In a small outdoor robot the battery stands on a flat steel tray above the front castor. It needs a holder that stops it from sliding, yet lets it be lifted straight up.

Seen from the battery's centre, with heights from its foot:
- battery 180 wide, 90 fore and aft, 125 high, 3.8 kg, its edges rounded to a radius of 4;
- sockets on its rear face, from 74 up;
- castor nuts on the tray begin 50 ahead, and a frame member 53 behind;
- a padded lid presses down from above, so only sideways holding is wanted here.

Reckon with 3 g from a kerb strike in any level direction, 112 N. Need: 200 a year.

A shallow open box does it. It is 184.4 × 94.4 outside in 1.5 mm sheet and leaves 0.7 round the battery, enough to lift it out but not to rattle far. It also fits between the castor nuts and the frame member.

The walls are 50 high, well below the sockets at 74. The short wall is the worst case. With all 112 N at its top edge and no help from the corners, it sees 5.6 N m on 35 mm³: 158 MPa, which S235 holds. The welded corners bring that down.

The middle of the floor only adds weight, so a 150 × 60 opening takes out about 100 g. Inside the bends a flat rim 14 wide stays, and the battery's foot rests on 11 of it.

Steel, because it is welded to a steel tray and coated with it. Laser and four folds need no tooling of their own.

The part in CadQuery (millimetres):

```python
"""Battery crib, centred on the battery, y forward; z = 0 is its underside on the tray, 1.5 below the battery's foot."""

import math
import cadquery as cq

SEAM = 0.4  # half the root gap of a welded corner, drawn without its bead
BATTERY = (180, 90, 125)
CRIB_H = 50
CRIB_T = 1.5
CRIB_PLAY = 0.7
BEND_R = 2 * CRIB_T  # outside radius of the folds


def side(plane, reach, span):
    """A folded-up wall whose outside is at reach along the plane's x; span is half the length of its floor edge."""
    root = reach - BEND_R
    diagonal = math.sqrt(0.5)
    inner_r = BEND_R - CRIB_T
    bend = (
        cq.Workplane(plane)
        .moveTo(root, 0)
        .threePointArc((root + BEND_R * diagonal, BEND_R * (1 - diagonal)), (reach, BEND_R))
        .lineTo(reach - CRIB_T, BEND_R)
        .threePointArc((root + inner_r * diagonal, BEND_R - inner_r * diagonal), (root, CRIB_T))
        .close()
        .extrude(span - SEAM, both=True)
    )
    # above the bend the wall runs on towards the mitre of the corner
    wall = (
        cq.Workplane(plane)
        .center(reach - CRIB_T / 2, (BEND_R + CRIB_H) / 2)
        .rect(CRIB_T, CRIB_H - BEND_R)
        .extrude(span - SEAM + inner_r, both=True)
    )
    return bend.union(wall)


half_x, half_y = (size / 2 + CRIB_PLAY + CRIB_T for size in BATTERY[:2])
floor_x, floor_y = half_x - BEND_R, half_y - BEND_R

front = side("YZ", half_y, floor_x)
right = side("XZ", half_x, floor_y)
window = (
    cq.Workplane("XY")
    .rect(BATTERY[0] - 30, BATTERY[1] - 30)
    .extrude(CRIB_T)
    .edges("|Z")
    .fillet(10)
)

crib = cq.Workplane("XY").rect(2 * floor_x, 2 * floor_y).extrude(CRIB_T)
for wall in (front, right):
    crib = crib.union(wall).union(wall.rotate((0, 0, 0), (0, 0, 1), 180))
crib = crib.cut(window)

result = crib
```
